The lift lever of a pallet truck has two side plates in line with each fork, four per truck and 600 a year. This note covers one plate.

Datum is the chassis pivot, with the lever lying along y. The pivot takes a 20 mm pin that is fixed in the plate. The fork frame hangs at (180, 0) on a 25 mm pin, which runs in a bush of 28 outside diameter and 20 long. A push rod's 25 mm pin sits at (180, -40), fixed in the plate and kept by an M6 screw. A cross tube of 50 mm diameter, at (100, 0), joins all four plates.

The rod pushes back toward the chassis with 14.5 kN per plate, and the frame's bush sees up to 18.5 kN. The lever swings 19.5 degrees each way. Measured from the fork's middle plane, the rod's side is at 15 mm and the frame's rib at 37.

Between rod and rib there are 22 mm. A 20 mm plate leaves 1 on each side and takes the bush over its full length: 18,500/(25 x 20) = 37 MPa, which a greased bush can carry.

Bending is mild. The rod's moment is 14.5 x 40 = 580 N m at the frame's pivot and 322 at the tube. There the plate is at least 80 deep around a 50.4 hole, which gives about 20 MPa. The outline is a belt round four circles, whose only inside corner is a 2 mm step beside the keeper screw's flat.

I cut it by laser from S355. The tube is welded in with 0.4 mm of play, and the three pivots are reamed in line through the finished lever, because welding would spoil holes made earlier.

The keeper screw enters from the end of the rod's lobe, on a small flat. The rod presses the pin the other way, so the screw hole doesn't weaken the loaded side.

CAD program (FreeCAD, mm):

```python
"""Lever plate."""

import math
import FreeCAD as App
import Part
from FreeCAD import Vector

LINK_L = 180
CRANK = 40
PIN_D = 20
MAIN_PIN_D, MAIN_BUSH_OD = 25, 28  # the joints that carry the push rods' force
KEEPER_HOLE = 6.6
KEEPER_FLAT = (1, 16)
EYE_R = 22
MAIN_EYE_R = 25
LEVER_T = 20
TUBE_D = 50
TUBE_AT = 100
LOBE_R = 20
BORE_LEAD, WELD_GAP = 0.5, 0.4  # chamfer at the mouths of fitted bores; play of a bar in the plate that it is welded into


def around(*circles):
    """A face like a belt round circles (y, z, radius), which are listed anticlockwise."""
    def rim(circle, angle):
        y, z, r = circle
        return Vector(0, y + r * math.cos(angle), z + r * math.sin(angle))

    following = circles[1:] + circles[:1]
    outs = []
    for (y0, z0, r0), (y1, z1, r1) in zip(circles, following):
        outs.append(math.atan2(z1 - z0, y1 - y0) - math.acos((r0 - r1) / math.hypot(y1 - y0, z1 - z0)))
    edges = []
    for i, (circle, after) in enumerate(zip(circles, following)):
        start, end = outs[i - 1], outs[i]
        middle = start + (end - start) % (2 * math.pi) / 2
        edges.append(Part.Arc(rim(circle, start), rim(circle, middle), rim(circle, end)).toShape())
        edges.append(Part.LineSegment(rim(circle, end), rim(after, end)).toShape())
    return Part.Face(Part.Wire(edges))


def hole(d, y, z):
    """A cutter for a round hole through the plate."""
    return Part.makeCylinder(d / 2, LEVER_T + 2, Vector(-LEVER_T / 2 - 1, y, z), Vector(1, 0, 0))


def rod(d, start, end):
    """A round bar from start to end."""
    way = end - start
    return Part.makeCylinder(d / 2, way.Length, start, way)


def lead_in(shape, *diameters):
    """Chamfers both mouths of the bores with these diameters."""
    mouths = [e for e in shape.Edges
              if isinstance(e.Curve, Part.Circle) and e.isClosed() and round(2 * e.Curve.Radius, 2) in diameters]
    return shape.makeChamfer(BORE_LEAD, mouths)


LEVER_KEEPER = Vector(0, LINK_L + LOBE_R - KEEPER_FLAT[0], -CRANK)

outline = around((0, 0, EYE_R), (LINK_L, -CRANK, LOBE_R), (LINK_L, 0, MAIN_EYE_R), (TUBE_AT, 0, 40))
outline.translate(Vector(-LEVER_T / 2, 0, 0))
plate = outline.extrude(Vector(LEVER_T, 0, 0))
plate = plate.cut([
    hole(PIN_D, 0, 0),
    hole(MAIN_PIN_D, LINK_L, -CRANK),
    hole(MAIN_BUSH_OD, LINK_L, 0),
    hole(TUBE_D + WELD_GAP, TUBE_AT, 0),
    Part.makeBox(LEVER_T + 2, LOBE_R, KEEPER_FLAT[1],
                 LEVER_KEEPER - Vector(LEVER_T / 2 + 1, 0, KEEPER_FLAT[1] / 2)),
])
plate = lead_in(plate, PIN_D, MAIN_PIN_D, MAIN_BUSH_OD)
plate = plate.cut(rod(KEEPER_HOLE, LEVER_KEEPER, Vector(0, LINK_L, -CRANK)))

result = plate
Part.show(result)
```
